This plate is the backbone of an 8-inch camera quadcopter. It lies on four arm roots and carries the electronics. Datum: middle of the flight boards, nose toward −y, in mm.

- Arms: 17.5 wide, 35.5° off the cross axis, centred on the outer screws below.
- Press nuts for the arm screws at (±35.4, ±47.1) and (0, ±32): 4.2 hole, 2.5 shank, flange on top.
- Posts, 5 across, with M3 screws from below: (±15.4, ±32.8), (±18.5, −104), (±15, 104).
- Flight boards: 30.5 and 20 square, M3.
- Video transmitter, centred at y = 69: 30.5 square M3; 25.5 and 20 square M2.
- Antenna holder: M3 at (±10, 114).
- Camera 19 wide between the nose posts, reaching back to y = −78.
- Propellers 203 across at (±135.5, ±118.5); stay 10 clear.
- Thrust presses front and rear halves together with 613 N.
- At most 55 g; wires cross the edges. 2,000 a year.

The nut shank sets the thickness: 3 mm hides 2.5 mm, while 2 mm would let it stand out against the arms. In carbon-epoxy plate that weighs about 45 g; aluminium would be about 80 g.

The body is 46 mm wide at the nose and 42 mm at the tail, which keeps it out of the propeller circles. Four ears reach 7.5 mm past the outer arm screws and cover the full width of each arm. Between them the waist is 43 mm. The middle cross slot is 27 mm long and leaves 16 × 3 mm to carry the thrust: 613/48 = 13 MPa. The slots either side are only 16.5 mm, because at 27 mm they would leave only 1 mm to the board holes.

The nose forks round a 23 mm camera bay, 2 mm clear each side, and ends in lugs of 4.5 mm radius round the post holes.

The plate is drilled and routed in one set-up from the top, where the nut holes get 0.3 mm lead-ins. Tumbling then rounds the edges for the wires.

CAD program (build123d, mm):

```python
"""Main plate."""

import math
from build123d import *

MAIN_T = 3
LEAD_IN = 0.3  # in the press-nut holes only, on the top face; the post screws come from below, where their points lead them in
M3_HOLE, M2_HOLE, NUT_HOLE = 3.2, 2.2, 4.2
MOTOR_DIAGONAL, MOTOR_Y = 360, 118.5
MOTOR_X = math.sqrt((MOTOR_DIAGONAL / 2) ** 2 - MOTOR_Y**2)
ARM_ANGLE = 35.5  # from the cross axis
ARM_W = 17.5
EAR_SCREW_U, POST_SCREW_U = -123, -147.5  # a middle post's screw passes through the arm
CENTRE_SCREW_Y = 32  # on the centre line, between a left and a right arm
WAIST_X, WAIST_Y, WAIST_R = 21.5, 18, 5
EAR_REACH = 7.5  # of the main plate beyond the ear screw
EAR_TIP_R, EAR_BACK_R = 2, 4
NOSE_POST, TAIL_POST = (18.5, -104), (15, 104)
LUG_R = 4.5
BODY_X = NOSE_POST[0] + LUG_R
CAMERA_BAY_X, CAMERA_BAY_Y, CAMERA_BAY_R = 11.5, -76, 4  # room for a standard 19 mm micro camera
CAMERA_STEP_Y, CAMERA_STEP_L, CAMERA_STEP_R = -100.5, 2.5, 2
NOSE_THROAT_Y, NOSE_THROAT_R = 55, 4  # where the ears leave the nose and the tail
TAIL_THROAT_Y, TAIL_THROAT_R = 53, 8
TAIL_X, TAIL_SHOULDER_Y, TAIL_SHOULDER_R = 21, 102, 5
TAIL_HOLE, TAIL_TIP_R = (10, 114), 3.5
TAIL_NOTCH_Y, TAIL_NOTCH_R = 106.5, 4
MAIN_OPENING_D, MAIN_OPENING_YS = 13.5, (-56.5, 47, 94.5)
STACK_PITCH, MINI_PITCH = 30.5, 20  # standard flight controller and speed controller patterns
STACK_SLOT_W, STACK_SLOT_PITCH, STACK_SLOT_LS = 4.5, 18, (16.5, 27, 16.5)
VTX_Y, VTX_PITCH = 69, 25.5  # the video transmitter takes this standard pattern and both of the stack's
VTX_SLOT_Y, VTX_SLOT_W, VTX_SLOT_PITCH, VTX_SLOT_LS = 71, 3, 8.5, (13.5, 18.5, 13.5)


def from_arm(u, v=0):
    """Where a point of the rear left arm lies on the plates."""
    p = Vector(u, v).rotate(Axis.Z, ARM_ANGLE)
    return MOTOR_X + p.X, MOTOR_Y + p.Y


def both_sides(x, y):
    return [(-x, y), (x, y)]


def four_corners(x, y, about_y=0):
    return [(-x, about_y - y), (x, about_y - y), (x, about_y + y), (-x, about_y + y)]


def square(pitch, about_y=0):
    return four_corners(pitch / 2, pitch / 2, about_y)


def tangent_from(point, centre, radius):
    """Where a line from the point touches the circle, with the circle on its left."""
    reach = Vector(point) - Vector(centre)
    touch = Vector(centre) + (reach.normalized() * radius).rotate(Axis.Z, math.degrees(math.acos(radius / reach.length)))
    return touch.X, touch.Y


def flipped(corners):
    """The same corners on the other side of the x axis, in the order of the outline."""
    return [(x, -y, r) for x, y, r in reversed(corners)]


def rounded_polygon(corners):
    """A face through corners (x, y, radius), each rounded to its own radius."""
    with BuildSketch(mode=Mode.PRIVATE) as face:
        Polygon(*[(x, y) for x, y, _ in corners], align=None)
        for x, y, radius in corners:
            if radius:
                fillet(face.vertices().sort_by_distance((x, y, 0))[0], radius)
    return face.sketch


def cross_slots(about_y, pitch, width, lengths):
    """An evenly spaced row of round-ended slots across the body."""
    with BuildSketch(mode=Mode.PRIVATE) as row:
        for k, length in enumerate(lengths):
            with Locations((0, about_y + (k - (len(lengths) - 1) / 2) * pitch)):
                SlotOverall(length, width)
    return row.sketch


def mouths(piece):
    """The upper rims of the holes made last."""
    return piece.edges(Select.LAST).filter_by(GeomType.CIRCLE).group_by(Axis.Z)[-1]


EAR_SCREWS = four_corners(*from_arm(EAR_SCREW_U))
CENTRE_SCREWS = [(0, -CENTRE_SCREW_Y), (0, CENTRE_SCREW_Y)]
NUTS = EAR_SCREWS + CENTRE_SCREWS
MIDDLE_POSTS = four_corners(*from_arm(POST_SCREW_U))
END_POSTS = both_sides(*NOSE_POST) + both_sides(*TAIL_POST)
POSTS = MIDDLE_POSTS + END_POSTS
EAR_CORNER = from_arm(EAR_SCREW_U + EAR_REACH, -ARM_W / 2)

ear = [(WAIST_X, WAIST_Y, WAIST_R), (*EAR_CORNER, EAR_TIP_R), (*from_arm(EAR_SCREW_U + EAR_REACH, ARM_W / 2), EAR_BACK_R)]
lug_x, lug_y = NOSE_POST
notch_x = TAIL_HOLE[0] - TAIL_TIP_R
with BuildPart() as plate:
    with BuildSketch():
        add(rounded_polygon([
            (0, CAMERA_BAY_Y, 0),
            (CAMERA_BAY_X, CAMERA_BAY_Y, CAMERA_BAY_R),
            (CAMERA_BAY_X, CAMERA_STEP_Y + CAMERA_STEP_L, CAMERA_STEP_R),
            (lug_x - LUG_R, CAMERA_STEP_Y, CAMERA_STEP_R),
            (lug_x - LUG_R, lug_y, 0),
            (BODY_X, lug_y, 0),
            (BODY_X, -NOSE_THROAT_Y, NOSE_THROAT_R),
            *flipped(ear),
            *ear,
            (TAIL_X, TAIL_THROAT_Y, TAIL_THROAT_R),
            (TAIL_X, TAIL_SHOULDER_Y, TAIL_SHOULDER_R),
            (*tangent_from((TAIL_X, TAIL_SHOULDER_Y), TAIL_HOLE, TAIL_TIP_R), 0),
            (notch_x, TAIL_HOLE[1], 0),
            (notch_x, TAIL_NOTCH_Y, TAIL_NOTCH_R),
            (0, TAIL_NOTCH_Y, 0),
        ]))
        with Locations(NOSE_POST):
            Circle(LUG_R)
        with Locations(TAIL_HOLE):
            Circle(TAIL_TIP_R)
        mirror(about=Plane.YZ)
        with Locations([(0, y) for y in MAIN_OPENING_YS]):
            Circle(MAIN_OPENING_D / 2, mode=Mode.SUBTRACT)
        add(cross_slots(0, STACK_SLOT_PITCH, STACK_SLOT_W, STACK_SLOT_LS), mode=Mode.SUBTRACT)
        add(cross_slots(VTX_SLOT_Y, VTX_SLOT_PITCH, VTX_SLOT_W, VTX_SLOT_LS), mode=Mode.SUBTRACT)
    extrude(amount=MAIN_T)
    with Locations(POSTS):
        Hole(M3_HOLE / 2)
    with Locations(NUTS):
        Hole(NUT_HOLE / 2)
    chamfer(mouths(plate), LEAD_IN)
    # Mounting holes for the stack, the video transmitter and the antenna holder
    with Locations(square(STACK_PITCH), square(MINI_PITCH), square(STACK_PITCH, VTX_Y), both_sides(*TAIL_HOLE)):
        Hole(M3_HOLE / 2)
    with Locations(square(VTX_PITCH, VTX_Y), square(MINI_PITCH, VTX_Y)):
        Hole(M2_HOLE / 2)

result = plate.part
```
